- Seals a power socket against the face of its metal box on a machine tool motor.
- Datum: the socket's axis.
- Socket: square flange of 41.3 mm, with a barrel 31.8 mm across that passes into the box.
- Box: flat milled face with a 33 mm hole.
- Four M3 screws on a square of 31.75 mm pitch go through the flange and into the box.
- The flange should end up 1 mm off the box when the screws are tight.
- Coolant, oil and chips outside, to IP65; the box gets warm, up to 90 °C.
- Needed: 1,500 a year.

Oil and coolant decide the material: NBR, which stands both at 90 °C. A flat gasket cut on a steel-rule die needs no groove in the box and no mould.

The sheet is 1.2 mm thick. Tightened to 1 mm it is squeezed by 17 %, enough to follow a milled face without bulging far out of the joint.

Its outline is the flange's square with corners of 3 mm. The 33 mm hole matches the box, so no rubber hangs into the opening, and 4.1 mm of width is left to seal at the middle of each side. The screws pass through 3.4 mm holes, with 4.2 mm of rubber between them and the opening.

The part in CadQuery (millimetres):

```python
"""Power socket gasket."""

import cadquery as cq

GASKET_T = 1.2
CLEAR = {3: 3.4, 4: 4.5, 5: 5.5, 6: 6.6}                                      # ISO 273
POWER = dict(flange=41.3, thick=3, pitch=31.75, shell=34.9, bore=31.6, long=19, barrel=31.8, hole=33, back=6, thread=1.41)    # MS3102A22-22P


def socket_gasket(size):
    return (
        cq.Workplane("XY")
        .rect(size["flange"], size["flange"])
        .extrude(GASKET_T)
        .edges("|Z")
        .fillet(3)
        .cut(cq.Workplane("XY").circle(size["hole"] / 2).extrude(GASKET_T))
        .cut(
            cq.Workplane("XY")
            .rarray(size["pitch"], size["pitch"], 2, 2)
            .circle(CLEAR[3] / 2)
            .extrude(GASKET_T)
        )
    )


result = socket_gasket(POWER)
```
